Design the 30:1 lever of a precision balance, 3,000 a year. Origin: middle of the pivot line; y rearward, z up, mm.

It hangs from two strip flexures at x ±31.5, clamped on plane y 0 by M3 screws at z -6. The load, 45.1 N, pulls down on a third at x 0, plane y 2, M3 at z 6. All flex between z ±1.5.

A coil giving ±0.75 N hangs at y -60 from a face at z 5, with M3 screws at y -51 and -69 and a 3 mm setting pin between. A counterweight with a 6.6 wide notch hangs at y -90, M3. A stop window spans z 4.6 to 10.4, y -95 to -103; allow 0.4 of travel each way. A light beam crosses at y -99, z 7.5.

Frame cheeks fill x ±28 to ±35 above z 1.5. The load post fills x ±22, y -8 to 2, with a window about 30 wide, z -19 to 12.

The pivots sit outside the load post and the load inside it, so the lever becomes a yoke: a crossbar ahead of the post, two arms back under the frame's cheeks, and a nose through the post's window. That shape suits die-cast aluminium, with only the seats milled.

The short arm is the 2 mm step between the nose's seat and the arms' seats. An error of 0.02 mm there changes the load's pull at the coil by 1%, so all three are cut in one set-up.

The crossbar is 23 mm high, with its middle 1.5 mm above the pivot line. It twists a little under load, but so near the flexures' height that the short arm hardly changes.

The beam runs forward to y -105. It is 5 mm high, which leaves 0.4 mm each way in the stop window, and draft brings it to about 6.4 mm wide, to fit the counterweight's notch. A 1.2 mm hole across it passes the light.

The part in CadQuery (millimetres):

```python
"""Lever. The middle of the pivot line is at y 3, z 32 here."""

from math import radians, tan
import cadquery as cq

DRAFT = 1
FLEX_FREE = 3
FLEX_PITCH = 12
GUIDE_FRONT = (31.5, -81.5)
LOAD_Y = 5
SHORT_ARM = 2
LONG_ARM = 60
PIVOT_Z = 32
PIVOT_Y = LOAD_Y - SHORT_ARM
COIL_Y = PIVOT_Y - LONG_ARM
SIDE_X = GUIDE_FRONT[0]
FRAME_Y = -92
BEAM_W = 7
BEAM_Z = (37, 42)
VANE_Y = -102
YOKE_X, YOKE_Y, YOKE_Z, YOKE_TOP = 27.5, -11, (22, 30.5), 45
COUNTER_Y = -87
STOP_T = 7.94
APERTURE_D = 1.2
APERTURE = (FRAME_Y - STOP_T / 2, sum(BEAM_Z) / 2)
COIL_SCREW_Y = 9
STOCK, SHUT_OFF = 0.5, 4  # left on the castings' seats; lean of the steps in their parting


def peg(d, z0, z1, draft=DRAFT):
    """A drafted round boss or core pin: d across at z0, narrowing toward z1."""
    height = abs(z1 - z0)
    way = cq.Vector(0, 0, 1 if z1 > z0 else -1)
    return cq.Solid.makeCone(d / 2, d / 2 - height * tan(radians(draft)), height, cq.Vector(0, 0, z0), way)


def block(x, y, radius, z0, z1, draft=DRAFT):
    """A drafted prism with rounded corners: x and y are its limits at z0, and it narrows toward z1."""
    face = cq.Sketch().rect(x[1] - x[0], y[1] - y[0]).vertices().fillet(radius)
    return (
        cq.Workplane("XY", origin=(sum(x) / 2, sum(y) / 2, z0))
        .placeSketch(face)
        .extrude(z1 - z0, taper=draft)
    )


PITCH = {2.5: 0.45, 3: 0.5, 4: 0.7}


def tapped(at, d, depth):
    """Cutter for a blind hole from its mouth toward -y, drilled 4 pitches deeper than its thread."""
    r, core, end = d / 2, (d - PITCH[d]) / 2, depth + 4 * PITCH[d]
    return (
        cq.Workplane("XY", origin=at)
        .polyline([(0, 0), (r, 0), (r, -depth), (core, -depth), (core, -end), (0, -end - core * tan(radians(31)))])
        .close()
        .revolve(360, (0, 0, 0), (0, 1, 0))
    )


def slab(x, y, z):
    """A box between the given limits."""
    return cq.Workplane("XY", origin=(x[0], y[0], z[0])).box(
        x[1] - x[0], y[1] - y[0], z[1] - z[0], centered=False
    )


HALF_PITCH = FLEX_PITCH / 2
CHEEK_Z = (PIVOT_Z + FLEX_FREE / 2, BEAM_Z[1] + 0.5)
LEVER_HOLES = [
    ((0, LOAD_Y, PIVOT_Z + HALF_PITCH), 3, 7),
    *[((s * SIDE_X, PIVOT_Y, PIVOT_Z - HALF_PITCH), 3, 7) for s in (-1, 1)],
]


def lever_rooms():
    """The rooms under beam and nose, which two steps of the die's core form."""
    half, radius = BEAM_W / 2, 1.2
    return [
        block((-half - radius, half + radius), y, radius, YOKE_Z[0], z, SHUT_OFF)
        for y, z in (((-110, YOKE_Y - half - 2), BEAM_Z[0]), ((YOKE_Y + half + 0.1, 20), CHEEK_Z[0]))
    ]


def lever_casting():
    """The yoke twists near the height of the flexures' necks, so that the short arm keeps its length under load, to within a micrometre."""
    out, inner, rear, half = SIDE_X + BEAM_W / 2, SIDE_X - BEAM_W / 2, PIVOT_Y + STOCK, BEAM_W / 2
    y0, y1 = YOKE_Y - half, YOKE_Y + half
    yoke = block((-YOKE_X, YOKE_X), (y0, y1), 1, YOKE_Z[0], YOKE_TOP)
    arms = (
        cq.Workplane("XY", origin=(0, 0, YOKE_Z[0]))
        .moveTo(-out, rear)
        .lineTo(-out, y0 + 3)
        .tangentArcPoint((-out + 3, y0), relative=False)
        .lineTo(out - 3, y0)
        .tangentArcPoint((out, y0 + 3), relative=False)
        .lineTo(out, rear)
        .lineTo(inner, rear)
        .lineTo(inner, y1 + 2)
        .tangentArcPoint((inner - 2, y1), relative=False)
        .lineTo(-inner + 2, y1)
        .tangentArcPoint((-inner, y1 + 2), relative=False)
        .lineTo(-inner, rear)
        .close()
        .extrude(YOKE_Z[1] - YOKE_Z[0], taper=DRAFT)
    )
    # nose, beam and vane
    beam = block((-half, half), (VANE_Y - 0.3, LOAD_Y + STOCK + 0.3), 0.8, YOKE_Z[0], BEAM_Z[1])
    for room in lever_rooms():
        beam = beam.cut(room)
    casting = yoke.union(arms).union(beam)
    pin = peg(3.8, *BEAM_Z[::-1], 2)
    for y in (COIL_Y - COIL_SCREW_Y, COIL_Y, COIL_Y + COIL_SCREW_Y, COUNTER_Y):
        casting = casting.cut(cq.Workplane(obj=pin.translate(cq.Vector(0, y, 0))))
    return casting


lever = lever_casting().cut(slab((-10, 10), (LOAD_Y, 10), (0, 60)))
for s in (-1, 1):
    lever = lever.cut(slab((s * SIDE_X - 5, s * SIDE_X + 5), (PIVOT_Y, 10), (0, 60)))
for hole in LEVER_HOLES:
    lever = lever.cut(tapped(*hole))
lever = lever.cut(
    cq.Workplane("YZ").center(*APERTURE).circle(APERTURE_D / 2).extrude(BEAM_W, both=True)
)

result = lever
```
